Close the open end of a gripper's air cylinder, which sees up to 8 bar, so that it can be opened again for new seals. Going inward from the cap's outer face, which rests on a 17 x 1 mm DIN 472 retaining ring, the bore is 17 mm for 0.8 mm, narrows over 1.2 mm and goes on at 16.5 mm; a 14.5 x 1 mm O-ring has to seal in the narrow part. The piston's hexagonal foot, 6.9 mm across corners, stops against the cap 2.2 mm in, with 139 N, and a 15 mm flange on the piston then stands 4.7 mm in. The retaining ring must always snap home, and 1,500 caps are needed a year.

Air presses the cap onto its ring with 214 mm² x 0.8 = 171 N, so it needs no thread or screws. It is turned from 6061-T6 bar and anodised.

The outline follows the bore with 0.06 mm of play: a 16.94 mm rim, a taper, then a 16.44 mm spigot. The rim is only 0.6 mm high, so the cap can be pushed at least 0.2 mm past its resting place before the taper touches, and the retaining ring finds its groove.

The O-ring groove is 14.9 mm in diameter, which squeezes the cord by about a fifth, fair for a seal that doesn't slide. At 4.2 mm high, the cap gives this groove a land on both sides and stays 0.5 mm clear of the piston's flange. An 8 mm well, 2 mm deep, receives the foot and leaves a 2.2 mm floor.

The model, in CadQuery:

```python
"""Base cap. The air holds it on its retaining ring; pushed in, its taper stops on the body's first ramp."""

import cadquery as cq

LEAD_IN = 0.3
RECESS_D = 17
SEAT_D = 16.5  # the cap seals here
RAMP_L = 1.2
CAP_H, CAP_PLAY, WELL_D, WELL_DEPTH = 4.2, 0.06, 8, 2  # the piston's foot stops in the cap's well
CAP_RIM_H = 0.6  # ends short of the body's ramp, so that the retaining ring has end play to snap in
CAP_CORD = 1
CAP_GROOVE_D, CAP_GROOVE_W, CAP_SEAL_Z = 14.9, 1.3, 2.65

rim, spigot = (RECESS_D - CAP_PLAY) / 2, (SEAT_D - CAP_PLAY) / 2

groove = (
    cq.Workplane("XY", origin=(0, 0, CAP_SEAL_Z - CAP_GROOVE_W / 2))
    .circle(CAP_GROOVE_D / 2 + CAP_CORD)
    .circle(CAP_GROOVE_D / 2)
    .extrude(CAP_GROOVE_W)
)

cap = (
    cq.Workplane("XZ")
    .polyline([(0, 0), (rim, 0), (rim, CAP_RIM_H), (spigot, CAP_RIM_H + RAMP_L), (spigot, CAP_H), (0, CAP_H)])
    .close()
    .revolve(360, (0, 0, 0), (0, 1, 0))
    .cut(groove)
    .faces("<Z or >Z")
    .edges()
    .chamfer(LEAD_IN)
    .faces(">Z")
    .workplane(origin=(0, 0, CAP_H))
    .hole(WELL_D, WELL_DEPTH)
    .faces(">Z")
    .edges(cq.selectors.RadiusNthSelector(0))
    .chamfer(LEAD_IN)
)

result = cap
```
